At the rear left corner of a wheeled equipment cabinet, an upright ties the floor frame to the top frame and backs the hinges of a side door. It is welded between two horizontal rails, 40 mm wide, whose facing sides are 548 mm apart, and a 2 mm side panel lies against its outer face. Six M4 rivet nuts with Ø6 bodies come through that panel and reach 10 mm behind it, 57, 87, 249, 279, 441 and 471 mm above the lower rail and 14 mm forward of the rails' rear face. The door weighs about 10.5 kg with its centre 430 mm from the hinge line, which pulls about 115 N outward at the top hinge when it stands open. Indoor use; 30 a year.

The post needs flat faces for the panel and the rails, and a hollow behind the hinge nuts. A 40 × 40 × 2 mm S235 box tube gives both: it is as wide as the rails, so the faces lie flush for welding, and its 36 mm inside leaves ample room for nuts that stand 8 mm into it. It is sawn square to 548 mm.

The post is made without holes. Six holes made beforehand, even Ø6.5 for the Ø6 bodies, leave 0.25 mm all round. That is too little for the place of the welded panel: post and panel can easily end up 1 mm out of line, 0.75 mm more than such holes allow, and the nuts then do not go in. So the six holes are drilled Ø6 through the panel's own Ø6 holes once it is welded on, and through the post's outer wall only. Each nut is set after welding and squeezes panel and tube wall together, so the door hangs on 4 mm of steel and not on the skin alone. The holes sit 6 mm behind the tube's centreline, still on its flat. At 115 N the wall is lightly loaded.

CAD program (OpenSCAD, mm):

```openscad
// Hinge post. Its origin is the middle of the tube, 274 above the lower rail and 20 forward of the rails' rear face;
// z points up, -x out to the side panel and -y to the rear. The six holes for the hinge nuts are drilled through the side panel's own, once it is welded on.

$fn = 96;

DECK = 720;
SKIN = 2;
// frame
TUBE = 40;
TUBE_WALL = 2;
TUBE_R = 4;
FLOOR_TOP = 90;
RAIL_LOW = FLOOR_TOP + TUBE / 2;
RAIL_HIGH = DECK - SKIN - TUBE / 2;
UPRIGHT_L = RAIL_HIGH - RAIL_LOW - TUBE;

module rounded_square(size, r) {
    offset(r = r)
        square(size - 2 * r, center = true);
}

// Box section along z, about its middle.
module frame_tube(length) {
    linear_extrude(height = length, center = true)
        difference() {
            rounded_square(TUBE, TUBE_R);
            rounded_square(TUBE - 2 * TUBE_WALL, TUBE_R - TUBE_WALL);
        }
}

frame_tube(UPRIGHT_L);
```
